Needed, 200,000 a year: the upper case of a pocket scale, display and keys in front. Origin: middle of the case's underside; x right, y rear, z up (mm).
- Base: floor top z 1.8; 2 mm screws from below at x ±40, y 0 and ±75.5, seats z 3.6. More seats at z 3.6 at x ±40, y −19.5 and 60.5. A rounded spine, like a book's, closes the case on the left: inner face x −47.7 at z 13, leaning 2° inward toward the floor, inner radius 3.7. A lip to z 3.3, outside at x 48 and y ±79.5, locates the other walls.
- Circuit board top z 7.2; 2 mm screws at (−24, −75.5), (8, −75.5), (0, −37), (±35, −37).
- Display glass 45x26, top z 14, at (−18.5, −59.5); its contact ledge adds 2.5 behind.
- Keys at (24.5, −59.5): four caps within 31x24 round an 8.5 one; tops z 16.6, flanges below z 14. Their two legs, at x 24.5, y −75.1 and −43.9, have 1.5 mm bores for pegs from above.
- Fascia film 89x33x0.3, corner radius 1, at (0, −59.5), top z 15.6.
- Load cell 47x12 at (0, 20.5), top z 13.2; its nose, x −27.5 to −23.5, tops at z 10.9.
- Battery bay 50.6x24.2 at (0, 57), top z 13.
- Pan carrier, underside z 15.9, sinks 1.2 at x ±40, y −19.5 and 60.5; stop it soon after.
- Cover lands at z 13; 4 mm wide tabs at x 48.1, y ±45 reach 5 down, barbs to x 47. Above each tab a 2.2 mm wide rib of the cover also reaches x 47.

Screw bosses, a display pocket, key holes and latches in one piece call for moulded ABS. The deck is 1.5 mm thick with its top at z 13, where the cover lands. Openings of 49.6 x 20 and 51.2 x 24.8 mm let the load cell and the battery bay come up through it, so neither adds to the height. The cell's opening ends at x −24.8, so the nose reaches 2.7 mm under the deck and meets it after 0.6 mm if the pan is lifted.

In front, a bevelled console rises to 15.6 mm, so the keys stand 1 mm proud. The window is 42.5 x 24 mm, which leaves the glass a rim of at least 1 mm to bear on. Key holes have 0.2 mm of play all round.

Four hollow pillars stand on the base and end at z 14.5. That is 1.4 mm under the carrier, just beyond its 1.2 mm of sinking.

Each latch recess has a ledge whose nose is at x 47.9, so the barb catches 0.9 mm deep. The ledge slopes both ways to let it in and out.

The part in CadQuery (millimetres):

```python
"""Housing."""

from math import atan2, degrees, radians, tan
import cadquery as cq

WIDTH, LENGTH, DECK = 99, 162, 13
WALL, RIB, DRAFT = 1.5, 1, 1
FLOOR = 1.8
DECK_R = 0.5
SPINE_R, SPINE_LEAN, SPINE_PLAY = 5.5, 2, 0.1
LATCH_Y = 45
TAB_W = 4
TAB_X = 48.1
RECESS_W, RECESS_L, LEDGE_X, LEDGE_L = 6, 6, 47.9, 1.8
LEDGE_NOSE, LEDGE_IN, LEDGE_OUT = WALL / 2, 0.3, 0.4  # the ledge falls back above and below its nose
BARB = 1.1
CONSOLE_W, CONSOLE_L, CONSOLE_Y, CONSOLE_TOP, BEVEL = 95, 39, -59.5, 15.6, 2
CEILING = 14
FASCIA_W, FASCIA_L, FASCIA_T, FASCIA_R = 89, 33, 0.3, 1
WINDOW_W, WINDOW_L, WINDOW_R, WINDOW_X = 42.5, 24, 1.5, -18.5
GLASS_W = 45
GLASS_L = 26
GLASS_LEDGE = 2.5
KEYS_X, KEYS_W, KEYS_L, KEYS_R, KEYS_GAP, KEYS_RING = 24.5, 31, 24, 2.5, 2.8, 13
POWER_D = 8.5
KEY_PLAY = 0.2
LEG_Y = 15.6
PEG_D = 1.4
BOARD_TOP = 7.2
BOARD_SCREWS = [(-24, -75.5), (8, -75.5), (-35, -37), (0, -37), (35, -37)]
CASE_SCREWS = [(x, y) for x in (-40, 40) for y in (-75.5, 0, 75.5)]
BOSS_D = 4.6
PILOT_D = 1.6
PILOT_L = 4.9
CUP_TOP = 3.6
PAN_Y = 20.5
PAN_TOP = 17.8
PAN_T = 0.4
CARRIER_T = 1.5
CARRIER_TOP = PAN_TOP - PAN_T
WELL_W = 49.6
WELL_L = 20
POSTS, POST_GAP = [(x, y) for x in (-40, 40) for y in (-40, 40)], 1.4  # moulded under the carrier's corners, which sink 1.2 with 500 g on them
BAY_Y = 57
BAY_W = 48.2
BAY_L = 21.8
BAY_WALL = 1.1


def both(value):
    return (-value, value)


def block(w, l, start, end, r=0, draft=DRAFT):
    """A block drawn up or down from height start to end, narrowing on its way; only an undrafted one has rounded corners."""
    body = cq.Workplane(origin=(0, 0, start)).rect(w, l).extrude(end - start, taper=draft)
    return body.edges("|Z").fillet(r) if r else body


def post(d, start, end, draft=DRAFT):
    return cq.Workplane(origin=(0, 0, start)).circle(d / 2).extrude(end - start, taper=draft)


def within_spine(height, inset):
    """All that lies more than inset inside the floor and the rounded spine."""
    left = -WIDTH / 2 + inset
    foot = left + (height - inset) * tan(radians(SPINE_LEAN))
    return (
        cq.Workplane("XZ")
        .polyline([(left, height), (foot, inset), (WIDTH, inset), (WIDTH, height)])
        .close()
        .extrude(LENGTH, both=True)
        .edges("|Y").edges("<Z").edges("<X")
        .fillet(SPINE_R - inset)
    )


def tongue_shape(width, length, x, z, depth):
    """A round-ended strip that points down from height z and reaches from x outward."""
    return (
        cq.Workplane("YZ", origin=(x, 0, z))
        .polyline([(-width / 2 - 0.1, 0), (width / 2 + 0.1, 0), (width / 2, -length), (-width / 2, -length)])
        .close()
        .extrude(depth)
        .edges("|X").edges("<Z")
        .fillet(0.45 * width)
    )


def housing_room():
    """The hollow of the housing: under the deck, open toward the spine, and up into the console."""
    flare = (DECK - FLOOR) * tan(radians(DRAFT))
    inset = WALL + 0.3
    room = block(WIDTH + 2 * (WALL + flare), LENGTH + 2 * (flare - WALL), FLOOR, DECK - WALL)
    console = block(CONSOLE_W - inset, CONSOLE_L - inset, DECK - WALL, CEILING, 0, 25)
    return room.translate((-WALL * 2, 0, 0)).union(console.translate((0, CONSOLE_Y, 0)))


def key_outlines(grow=0):
    """The four corner keys, grown or shrunk all round."""
    return (
        cq.Sketch()
        .rect(KEYS_W + 2 * grow, KEYS_L + 2 * grow)
        .vertices()
        .fillet(KEYS_R + grow)
        .reset()
        .rect(2 * KEYS_W, KEYS_GAP - 2 * grow, mode="s")
        .rect(KEYS_GAP - 2 * grow, 2 * KEYS_L, mode="s")
        .circle(KEYS_RING / 2 - grow, mode="s")
    )


def key_holes():
    return key_outlines(KEY_PLAY).circle(POWER_D / 2 + KEY_PLAY)


flare = (DECK - FLOOR) * tan(radians(DRAFT))

# The block of pages, cut to the spine, and the bevelled console
housing = (
    block(WIDTH + 2 * flare, LENGTH + 2 * flare, FLOOR, DECK)
    .edges("not <Z")
    .fillet(DECK_R)
    .intersect(within_spine(DECK, FLOOR).translate((SPINE_PLAY, 0, 0)))
)
console = block(CONSOLE_W, CONSOLE_L, DECK, CONSOLE_TOP, draft=degrees(atan2(BEVEL, CONSOLE_TOP - DECK)))
housing = housing.union(console.translate((0, CONSOLE_Y, 0))).cut(housing_room())

# Pocket for glass, connector and backlight
pocket = (WINDOW_X, CONSOLE_Y + GLASS_LEDGE / 2, 0)
housing = housing.union(
    block(GLASS_W + 2 * RIB + 0.6, GLASS_L + GLASS_LEDGE + 2 * RIB + 0.6, CEILING, BOARD_TOP + 1, 0, DRAFT / 2).translate(pocket)
).cut(
    block(GLASS_W + 0.4, GLASS_L + GLASS_LEDGE + 0.4, BOARD_TOP + 1, CEILING, 0, DRAFT / 2).translate(pocket)
)

# Screw bosses and the pegs for the keys
for places, foot in ((CASE_SCREWS, CUP_TOP), (BOARD_SCREWS, BOARD_TOP)):
    for x, y in places:
        root = CEILING if abs(y - CONSOLE_Y) < CONSOLE_L / 2 else DECK - WALL
        housing = housing.union(post(BOSS_D, root, foot, DRAFT / 2).translate((x, y, 0)))
        housing = housing.cut(post(PILOT_D, foot, max(root, foot + PILOT_L), DRAFT / 2).translate((x, y, 0)))
for y in both(LEG_Y):
    housing = housing.union(post(PEG_D, CEILING, CEILING - 2.5, 0).translate((KEYS_X, CONSOLE_Y + y, 0)))

# Fascia recess, window, key holes, and close openings for the load cell and the battery bay
housing = housing.cut(
    block(FASCIA_W + 0.4, FASCIA_L + 0.4, CONSOLE_TOP, CONSOLE_TOP - FASCIA_T, FASCIA_R, 0).translate((0, CONSOLE_Y, 0))
)
housing = housing.cut(
    cq.Workplane(origin=(KEYS_X, CONSOLE_Y, CEILING)).placeSketch(key_holes()).extrude(CONSOLE_TOP - CEILING)
)
housing = housing.cut(
    block(WINDOW_W, WINDOW_L, CEILING, CONSOLE_TOP, WINDOW_R, 0).translate((WINDOW_X, CONSOLE_Y, 0))
)
for y, w, l in ((PAN_Y, WELL_W, WELL_L), (BAY_Y, BAY_W + 2 * BAY_WALL + 0.8, BAY_L + 2 * BAY_WALL + 0.8)):
    housing = housing.cut(block(w, l, DECK, DECK - WALL, 1, 0).translate((0, y, 0)))

# Overload posts: hollow pillars that stand on the base and end under the carrier
for x, y in POSTS:
    place = (x, PAN_Y + y, 0)
    housing = (
        housing
        .union(post(BOSS_D, DECK - WALL, CUP_TOP, DRAFT / 2).translate(place))
        .union(post(BOSS_D, DECK, CARRIER_TOP - CARRIER_T - POST_GAP).translate(place))
        .cut(post(BOSS_D - 2 * RIB, CUP_TOP, DECK + 0.5, DRAFT / 2).translate(place))
    )

# Latch recesses: a notch through the wall, and behind it a ledge that slopes both ways for the barb
for y in both(LATCH_Y):
    ledge = (
        cq.Workplane("XZ", origin=(LEDGE_X, y, DECK))
        .polyline([(-LEDGE_IN, 0), (0, -LEDGE_NOSE), (-LEDGE_OUT, -LEDGE_L), (RIB, -LEDGE_L), (RIB, 0)])
        .close()
        .extrude(TAB_W / 2, both=True)
    )
    housing = (
        housing
        .union(block(2 * RIB, RECESS_W + 2, DECK, DECK - LEDGE_L).translate((LEDGE_X - RIB / 2, y, 0)))
        .cut(tongue_shape(RECESS_W, RECESS_L, LEDGE_X, DECK, 2 * WALL).translate((0, y, 0)))
        .cut(ledge)
        # room for the cover's rib at the console's foot
        .cut(block(2 * BARB + 0.4, TAB_W, DECK, CONSOLE_TOP, draft=0).translate((TAB_X, y, 0)))
    )

result = housing
```
